- Holds three flexible conduits side by side beside a robot's elbow and keeps them apart: two of 75 mm, with one of 50 mm between them. They must be free to slide lengthwise as the arm moves.
- It sits on the end of one post, which stands out sideways from the elbow and has an M16 stud. The stud reaches 32 mm beyond a lock nut, 24 mm across flats, and the bar is turned to suit the conduits before the nut is tightened.
- One 75 mm conduit passes on one side of the post, and the other two on the other side.
- Each conduit can pull with 100 N along its length.
- Outside the robot's jacket, in spray and sticky dust.
- One on each of 2,000 robots a year.

Three closed holes keep the conduits in place without clamps. Each is 2 mm larger than its conduit, so that it slides: 77, 52 and 77 mm, spaced 110 mm apart.

The post enters one long edge midway between the first two holes, where there is 45 mm of solid metal. The M16 thread is 35 mm deep and takes the whole stud. The bar is 32 mm thick, which leaves 8 mm on each side of the thread.

At worst the first conduit pulls against the other two, which turns the bar with 100 x (0.055 + 0.055 + 0.165) = 27.5 N m; the tightened lock nut holds that.

The outline is 320 x 100 mm with 48 mm corner radii, which follow the end holes and leave 11.5 mm of wall along both long edges and at the ends. It is milled from 6061-T6 plate. The outer edges are broken by 0.3 mm, which is not drawn, and it is anodised against the spray.

The mouths of the three holes are rounded to a radius of 3 mm on both faces, because the conduits bend and slide over them and would chafe on sharp edges. This leaves 26 mm of straight bore in each hole, and the 11.5 mm walls narrow to 8.5 mm only at the faces.

CAD program (build123d, mm):

```python
"""Conduit bar."""

import math
from collections import namedtuple
from build123d import *

CUTTER_R = 10  # corners of milled flats
DRILL_POINT = 0.3  # of the diameter
PITCH = {3: 0.5, 4: 0.7, 5: 0.8, 6: 1, 8: 1.25, 10: 1.5, 12: 1.75, 16: 2, 20: 2.5, 33: 2}
CORE = {3: 2.5, 4: 3.3, 5: 4.2, 6: 5, 8: 6.8, 10: 8.5, 12: 10.2, 16: 14, 20: 17.5, 33: 31}
CLEAR = {3: 3.4, 4: 4.5, 5: 5.5, 6: 6.6, 8: 9, 10: 11, 12: 13.5, 16: 17.5, 20: 24}
SPOT = {4: 8, 5: 10, 6: 11, 8: 14, 10: 18, 12: 20, 16: 26, 20: 36}
Hole = namedtuple("Hole", "place d depth tap thread flat ream above", defaults=(0, 0, False, False, 0))
Post = namedtuple("Post", "long stud nut")


def sin(angle):
    return math.sin(math.radians(angle))


def cos(angle):
    return math.cos(math.radians(angle))


def frame(x_dir, z_dir):
    return lambda x=0, y=0, z=0: Plane((x, y, z), x_dir, z_dir).location


left, right = frame((1, 0, 0), (0, 1, 0)), frame((1, 0, 0), (0, -1, 0))
aft = frame((0, 1, 0), (-1, 0, 0))


def lift(z):
    return Pos(0, 0, z)


def corners(u, v):
    return [(u, v), (-u, v), (-u, -v), (u, -v)]


def tapped(places, m, thread, above=0):
    return [Hole(p, CORE[m], thread + 2 * PITCH[m], m, thread, above=above) for p in places]


def drilled(places, d, depth, above=0):
    return [Hole(p, d, depth, above=above) for p in places]


def spotted(places, d, above):
    return [Hole(p, d, 0, flat=True, above=above) for p in places]


def bolted(places, m, depth, above):
    """Spot face or counterbore, and the clearance hole under it."""
    return spotted(places, SPOT[m], above) + drilled(places, CLEAR[m], depth, above)


DOG_T, DOG_W, DOG_H, DOG_FOOT, DOG_FOOT_H, DOG_WEB, DOG_HOLES = 36, 50, 60, 280, 28, 11, [(0, y) for y in (-120, -90, 90, 120)]
GRIP_DECK_T = 12
GRIP_DECK_Z = -188
BAR = (30, 60)
BEAM_L = 980
BAR_Z = GRIP_DECK_Z - BAR[1] / 2
BAR_HOLES = (-21, 21)
JAW_Y = 535
JAW_SHAFT_D = 25
JAW_BUSH = (25, 30, 30)
FINGER_T = 25
FINGER_HEAD = 28
FINGER_L = 200
FINGER_FACE = -8
FINGER_HOLES = (-90, -170)
LEVER_L, LEVER_T, LEVER_R = 85, 20, 16
REAR_CLEVIS = (70, 40)
CLEVIS_PLAY = 0.2
CLEVIS_BUSH = (16, 18, 15)
LUG_T = REAR_CLEVIS[1] - CLEVIS_PLAY
LUG_H, LUG_W, LUG_HOLES = BAR_Z + LEVER_L - GRIP_DECK_Z - GRIP_DECK_T, 56, (-17, 17)
THICK_CONDUIT, THIN_CONDUIT, GUIDE_T, GUIDE_WALL, GUIDE_FOOT = 75, 50, 25, 10, 38
HOSE_POST_D = 30
FOREARM_POST, ELBOW_POST = Post(148, 12, (18, 6)), Post(338, 16, (24, 8))  # their nuts: ISO 4035
BAR_CONDUITS = [(-55, THICK_CONDUIT), (55, THIN_CONDUIT), (165, THICK_CONDUIT)]
BAR_W, BAR_T, BAR_MOUTH_R = 100, 32, 3  # the conduits bend and slide over the mouths of their holes


def polygon(points, radius=0):
    with BuildSketch() as sketch:
        anticlockwise = sum(a[0] * b[1] - b[0] * a[1] for a, b in zip(points, [*points[1:], points[0]])) > 0
        Polygon(*points[:: 1 if anticlockwise else -1], align=None)
        if radius:
            fillet(sketch.vertices(), radius)
    return sketch.sketch.face()


def oblong(wide, long, radius=0, at=(0, 0)):
    return polygon([(at[0] + u, at[1] + v) for u, v in corners(wide / 2, long / 2)], radius)


def drill(holes):
    def tool(h):
        r = h.d / 2
        top = [(h.tap / 2, h.above), (h.tap / 2, -h.thread), (r, -h.thread)] if h.tap else [(r, h.above)]
        return h.place * Solid.revolve(Plane.XZ * polygon([(0, h.above), *top, (r, -h.depth), (0, -h.depth - (0 if h.flat else DRILL_POINT * h.d))]), 360, Axis.Z)

    for flat in (True, False):
        if tools := [tool(h) for h in holes if h.flat == flat]:
            add(tools, mode=Mode.SUBTRACT)


def plate(face, thick, holes=(), z=0):
    """A flat blank with its cut holes (diameter, spots)."""
    with BuildSketch(Plane.XY.offset(z)) as blank:
        add(face)
        for d, spots in holes:
            with Locations(*spots):
                Circle(d / 2, mode=Mode.SUBTRACT)
    extrude(blank.sketch, thick)


def dog_outline():
    with BuildSketch() as dog:
        Rectangle(DOG_FOOT, DOG_FOOT_H, align=(Align.CENTER, Align.MIN))
        Rectangle(DOG_T, DOG_H, align=(Align.CENTER, Align.MIN))
        roots = dog.vertices().filter_by(lambda v: abs(v.X) < DOG_T and v.Y < DOG_H / 2)
        fillet([v for v in dog.vertices() if v not in roots], 2)
        fillet(dog.vertices().filter_by(lambda v: abs(v.X) < DOG_T and v.Y < DOG_H / 2), CUTTER_R)
    return dog.sketch.face()


def eye_outline(radius, wide, long):
    """A round head about the origin, on a neck that runs down -y."""
    with BuildSketch() as eye:
        Circle(radius)
        Rectangle(wide, long, align=(Align.CENTER, Align.MAX))
        if wide < 2 * radius:
            fillet(eye.vertices().filter_by(lambda v: abs(abs(v.X) - wide / 2) < 0.01 and v.Y > 0.01 - long), 8)
    return eye.sketch.face()


def profiled(face, thick, bores, holes):
    """A milled plate about z = 0, with its bores (diameter, spots) and the holes in its edges."""
    with BuildPart() as piece:
        plate(face, thick, bores, -thick / 2)
        drill(holes)
    return piece.part


BLOCK_REACH = JAW_Y - BEAM_L / 2
BLOCK_OUTLINE = [(-30, -BLOCK_REACH), (30, -BLOCK_REACH), (30, 24), (-30, 24)]
BLOCK_SCREWS = [left(z, 24) for z in BAR_HOLES]
FINGER_OUTLINE = [(FINGER_FACE, -FINGER_L), (FINGER_FACE + 18, -FINGER_L), (FINGER_HEAD + 2, -30), (FINGER_HEAD, FINGER_HEAD), (-FINGER_HEAD, FINGER_HEAD), (-FINGER_HEAD, -18), (FINGER_FACE, -40)]
CROSS_SEAT, CLOSE_8 = FINGER_HEAD - 8, 8.2
CROSS_SCREW, LEVER_SCREW = left(0, CROSS_SEAT), right(0, -CROSS_SEAT)  # for the gripper's finger and lever, not for this bar


def cross_holes(screw):
    return spotted([screw], SPOT[8], 9) + drilled([screw], CLOSE_8, 10, 9) + tapped([screw * lift(1 - CROSS_SEAT - JAW_SHAFT_D / 2)], 8, 16)


def finger_outline():
    with BuildSketch() as finger:
        add(polygon(FINGER_OUTLINE))
        fillet(finger.vertices().filter_by(lambda v: v.Y < 0), 8)
        fillet(finger.vertices().group_by(Axis.Y)[-1], 24)
    return finger.sketch.face()


def link_outline(large, small, long):
    with BuildSketch() as link:
        Circle(large)
        with Locations((0, long)):
            Circle(small)
        lean = math.degrees(math.asin((large - small) / long))
        Polygon(*[(side * r * cos(lean), y + r * sin(lean)) for side in (1, -1) for r, y in [(large, 0), (small, long)][::side]], align=None)
    return link.sketch.face()


def guide_tap(post, reach):
    return tapped([right(y=-reach)], post.stud, 2 * post.stud + 3)


def guide_ring(conduit):
    reach = conduit / 2 + GUIDE_FOOT
    return eye_outline(conduit / 2 + GUIDE_WALL, HOSE_POST_D, reach), GUIDE_T, [(conduit + 2, [(0, 0)])], guide_tap(FOREARM_POST, reach)


PROFILES = {  # outline, thickness, bores, holes in the edges
    "stop_dog": lambda: (dog_outline(), DOG_W, [], bolted([left(u, DOG_WEB) for _, u in DOG_HOLES], 16, DOG_WEB + 1, DOG_FOOT_H - DOG_WEB + 1)),
    "pivot_block": lambda: (polygon(BLOCK_OUTLINE, 2), JAW_BUSH[2], [(JAW_BUSH[1], [(0, 0)])], drilled(BLOCK_SCREWS, CLEAR[8], BLOCK_REACH + 25)),
    "finger": lambda: (finger_outline(), FINGER_T, [(JAW_SHAFT_D, [(0, 0)])], cross_holes(CROSS_SCREW) + tapped([aft(FINGER_FACE, y) for y in FINGER_HOLES], 6, 13)),
    "jaw_lever": lambda: (link_outline(FINGER_HEAD, LEVER_R, LEVER_L), LEVER_T, [(JAW_SHAFT_D, [(0, 0)]), (CLEVIS_BUSH[1], [(0, LEVER_L)])], cross_holes(LEVER_SCREW)),
    "cylinder_lug": lambda: (polygon([(-LUG_W / 2, -LUG_H), (LUG_W / 2, -LUG_H), (LUG_W / 2, -32), (10, LEVER_R), (-10, LEVER_R), (-LUG_W / 2, -32)], 2), LUG_T, [(CLEVIS_BUSH[1], [(0, 0)])], tapped([right(x, -LUG_H) for x in LUG_HOLES], 8, 16)),
    "thick_guide": lambda: guide_ring(THICK_CONDUIT),
    "thin_guide": lambda: guide_ring(THIN_CONDUIT),
    "conduit_bar": lambda: (oblong(320, BAR_W, 48, (BAR_CONDUITS[1][0], 0)), BAR_T, [(d + 2, [(x, 0)]) for x, d in BAR_CONDUITS], guide_tap(ELBOW_POST, BAR_W / 2)),
}

def make_conduit_bar():
    with BuildPart() as bar:
        add(profiled(*PROFILES["conduit_bar"]()))
        fillet([edge for face in bar.faces().filter_by(Axis.Z) for mouth in face.inner_wires() for edge in mouth.edges()], BAR_MOUTH_R)
    return bar.part


result = make_conduit_bar()
```
